An operator works switchgear with a loose hand lever. This part is its body, between a steel bit and the hand.

- Bit: its round tail is 18.8 mm across and 30 mm long, with an 8 mm cross pin 15 mm from the end of the lever.
- Torque at the bit: up to 37 N m, in both directions. The hand should need no more than 150 N.
- The lever sweeps in front of the cabinet. Locks and boxes there stand up to 90 mm forward of the lever's bit end.
- Stowage: two spring clips for a round bar of 25 mm, 170 mm apart and 16 mm wide.
- The free end is closed by a standard ribbed plug for a 19 mm bore, with a 25 mm rim.
- Indoors, handled with gloves, kept for decades in an unheated station.
- 1,200 a year.

A hand at 300 mm from the bit's axis needs 37 / 0.3 = 123 N, so the grip arm is 320 mm long. A tube suits it: clips and plug ask for 25 mm outside and a 19 mm bore, which also takes the bit's tail and leaves 3 mm of wall.

I bend it once, at 55 mm radius, from S355 tube. The neck is 145 mm long to the grip's centre line. The grip's near side so passes 132.5 mm in front of the bit end. That takes the tube past the 90 mm of locks and boxes with 42.5 mm to spare, and a gloved hand closed round the grip needs about 40 mm. A neck of 110 mm would leave only 7.5 mm: enough for the bare tube, but the fingers could be crushed against a lock.

The stowage clips stand where they would suit a 110 mm neck. With this one, the stowed bit would reach 35 mm further forward and run into the hood. I therefore ask the designer of the tank's roof, which carries the clips, to move them 35 mm back. They must also be turned round, with their feet to the front: otherwise their studs would come 12 mm behind the roof's edge. Turned, they need the studs welded 19 mm further forward than now. The model below doesn't include the clips. The straight part of the grip is 265 mm long, enough for both clips.

An 8 mm hole runs through both walls, 15 mm from the end, for the cross pin. There the torque turns into about 1,700 N on each wall, or 1,700 / (8 × 3) = 71 MPa of bearing pressure. That is modest for S355.

The tube is zinc-plated against rust.

The part in FreeCAD (millimetres):

```python
"""Lever tube. The sockets take 35 N m, the breaker's 37 N m: 125 N on a grip 300 from the bit."""

import math

import FreeCAD as App
import Part
from FreeCAD import Vector

BIT_TAIL = 30
LEVER_D, LEVER_BORE, LEVER_NECK, LEVER_LONG = 25, 19, 145, 320
LEVER_BEND = 55


def bent_rod(d):
    start = Vector(0, 0, 0)
    bend_start = Vector(0, LEVER_NECK - LEVER_BEND, 0)
    bend_end = Vector(LEVER_BEND, LEVER_NECK, 0)
    end = Vector(LEVER_LONG, LEVER_NECK, 0)
    centre = Vector(LEVER_BEND, LEVER_NECK - LEVER_BEND, 0)
    reach = LEVER_BEND * math.sqrt(0.5)
    bend_middle = centre + Vector(-reach, reach, 0)

    path = Part.Wire([
        Part.LineSegment(start, bend_start).toShape(),
        Part.Arc(bend_start, bend_middle, bend_end).toShape(),
        Part.LineSegment(bend_end, end).toShape(),
    ])
    section = Part.Wire(Part.makeCircle(d / 2, start, Vector(0, 1, 0)))
    return path.makePipeShell([section], True, False)


lever = bent_rod(LEVER_D).cut(bent_rod(LEVER_BORE))
lever = lever.cut(Part.makeCylinder(8 / 2, 2 * LEVER_D, Vector(0, BIT_TAIL / 2, -LEVER_D)))

result = lever
Part.show(result)
```
